An ultrasonic motor drives our stage by rubbing: its alumina tip presses on a track fixed to the moving guide rail, and this part is the track.

Datum: the rail's lower edge, at mid-length. The rail is hardened steel, 225 mm long, and offers a flat side face 8 mm high. The tip stands 1.5 mm from that face, at heights 1 to 5 mm. Its contact flat is 1 mm long and 4 mm high. At mid-travel the tip is 36 mm left of the datum, and the rail moves 70 mm each way. The tip presses with 42 N and drives with up to 8.4 N. Wear must stay low, since dust would reach the guide's rollers. 200 a year.

Pressure under the tip is 42 / (1 × 4) = 10.5 MPa, which is low for a ceramic, but the rubbing never stops while the stage runs. Alumina is hard enough for that and matches the tip. The bar is fired from tape and ground on its working face, so I keep it a plain strip without holes and bond it to the rail.

The 1.5 mm gap sets the thickness. The length is 150 mm, centred 36 mm left of the rail's middle. At either stop the tip's flat is still 4.5 mm from the end of the bar, and the bar ends 1.5 mm inside the rail. The 6 mm height runs from 0.5 to 6.5 mm above the rail's lower edge and covers the tip with 0.5 mm below and 1.5 mm above.

CAD program (FreeCAD, mm):

```python
"""X friction bar.

The brief's datum, the rail's lower edge at mid-length, is at (36, 9, 5) here; left is -X, up is +Z, and the bar is bonded by its face at Y = 9.
"""

import FreeCAD as App
import Part
from FreeCAD import Vector

GAP = 0.5
TRAVEL = 135
RAIL_W = 9
RAIL_H = 8
RAIL_Z = 9
FLOOR = RAIL_Z - RAIL_H / 2 - GAP
SPARE = 15
BAR_T = 1.5
BAR_H = 6

length = TRAVEL + SPARE

result = Part.makeBox(length, BAR_T, BAR_H, Vector(-length / 2, RAIL_W, FLOOR + 1))
Part.show(result)
```
